A padlock needs 200,000 shackles a year that bolt it shut against a 300 N pull at mid-bow, pass a 4 mm hole in a 2 mm tab, and leave an opening at least 10 mm wide and 12 mm high above a cup 15.6 mm from the long leg's axis, with its 4.2 mm bore floored at z 36.5 and its rim at z 40.3. Measured from the housing's foot, the long leg runs above a washer at z 9.4, through three turning ledges, 1.9 mm thick with undersides at z 14.1, 20.7 and 27.3, 3.8 mm bores and 2 mm gates to radius 3.45, then past a ceiling at z 32 into a 3.9 mm guide up to z 37.5. The guide has a 1.7 mm wide notch to radius 3.2, floored at z 33.4, and a pocket at 90 degrees, floored at z 35.8; the shackle lifts 5.1 mm, swings in rain and wet hands, and lasts 10,000 openings.

The long leg alone holds the pull, 7.8 mm off its axis. In 3.6 mm wire that is 2,340 N·mm / 4.58 mm³ = 511 MPa, so soft wire would bend. I use 23MnB4, formed soft, hardened to about 30 HRC, then tumbled and chrome plated.

Three teeth, 1.4 mm wide and reaching radius 3.2, stand 0.4 mm under the ledges. Their lower edges are bevelled to find the gates. The top one meets the ceiling after 5.1 mm and keeps the shackle captive. By then the short leg clears the cup by 1.8 mm. A fourth tooth, to radius 2.8, rests in the notch.

A press pinches the teeth up between two flats 0.5 mm deep. The flats are longer than a ledge, so run-outs at 20 degrees above and below the three locking teeth stop the leg catching on the way up. The bow's 7.8 mm radius is over two wire diameters.

The model, in FreeCAD:

```python
"""Shackle."""

import FreeCAD as App
import Part
from FreeCAD import Vector
from math import radians, tan

HEIGHT = 58
SPAN = 15.6
WIRE = 3.6
BOW_Z = HEIGHT - WIRE / 2 - SPAN / 2
LONG_END, SHORT_END, END_CHAMFER = 9.7, 37, 0.4
TOOTH_R, TOOTH_W, TOOTH_H, TOOTH_GAP, TOOTH_LEAD, TOOTH_PINCH = 3.2, 1.4, 2.2, 0.4, 0.3, 0.5
INDEX_Z, INDEX_R, INDEX_PINCH, PINCH_LEAN = 33.4, 2.8, 0.5, 25
EASE, EASE_BACK, EASE_ANGLE = 0.3, 0.2, 20  # the run-outs of a locking tooth's pinch: depth, set-back of their axis, slope
PITCH = 6.6
DIAL_D = 13.5
LEDGE = 1.9
STACK_Z = 9.4
TEETH = [STACK_Z + k * PITCH - LEDGE - TOOTH_GAP - TOOTH_H for k in (1, 2, 3)]
ORIGIN, Z_AXIS = Vector(0, 0, 0), Vector(0, 0, 1)


def polygon_face(points):
    return Part.Face(Part.makePolygon(points + points[:1]))


def key(*rows):
    """A radial key, tooth or keyway along +x, with a round outer end. Each row is a height, and the width and reach there."""
    profile = [(0, rows[0][0]), *[(reach, z) for z, _, reach in rows], (0, rows[-1][0])]
    section = [(width / 2, z) for z, width, _ in rows] + [(-width / 2, z) for z, width, _ in rows[::-1]]
    turned = polygon_face([Vector(x, 0, z) for x, z in profile]).revolve(ORIGIN, Z_AXIS, 360)
    return turned.common(polygon_face([Vector(0, y, z) for y, z in section]).extrude(Vector(DIAL_D, 0, 0)))


def run_outs():
    """What the pinching die eases above and below a locking tooth, so that the leg slides through a ledge without a step. The leg's back stays round."""
    neck, run = WIRE / 2 + EASE_BACK - EASE, 2 * EASE / tan(radians(EASE_ANGLE))
    profile = [(neck, 0), (neck + 2 * EASE, -run), (neck + 2 * EASE, TOOTH_H + run), (neck, TOOTH_H)]
    return polygon_face([Vector(x, 0, z) for x, z in profile]).revolve(ORIGIN, Z_AXIS, 360)


toothed = True

long_leg = Part.makeCylinder(WIRE / 2, BOW_Z - LONG_END, Vector(0, 0, LONG_END))
short_leg = Part.makeCylinder(WIRE / 2, BOW_Z - SHORT_END, Vector(SPAN, 0, SHORT_END))
disc = Part.Face(Part.Wire(Part.makeCircle(WIRE / 2, Vector(0, 0, BOW_Z))))
bow = disc.revolve(Vector(SPAN / 2, 0, BOW_Z), Vector(0, 1, 0), 180)
part = long_leg.multiFuse([bow, short_leg])
end_edges = [edge for face in part.Faces if isinstance(face.Surface, Part.Plane) for edge in face.Edges]
part = part.makeChamfer(END_CHAMFER, end_edges)
if toothed:  # three locking teeth, bevelled below to find their gates, and the index tooth
    locking = key((0, TOOTH_W - 2 * TOOTH_LEAD, TOOTH_R - TOOTH_LEAD), (TOOTH_LEAD, TOOTH_W, TOOTH_R), (TOOTH_H, TOOTH_W, TOOTH_R))
    index = key((0, TOOTH_W, INDEX_R), (TOOTH_H, TOOTH_W, INDEX_R))
    for z in TEETH:
        part = part.cut(run_outs().translated(Vector(-EASE_BACK, 0, z)))
    for tooth, pinch, heights in ((locking, TOOTH_PINCH, TEETH), (index, INDEX_PINCH, [INDEX_Z])):
        for z in heights:
            for angle in (PINCH_LEAN - 90, 90 - PINCH_LEAN):  # two leaning flats drive the metal into the tooth
                flat = Part.makeBox(WIRE, WIRE, TOOTH_H, Vector(WIRE / 2 - pinch, -WIRE / 2, z))
                part = part.cut(flat.rotated(ORIGIN, Z_AXIS, angle))
            part = part.fuse(tooth.translated(Vector(0, 0, z)))

result = part.removeSplitter()
Part.show(result)
```
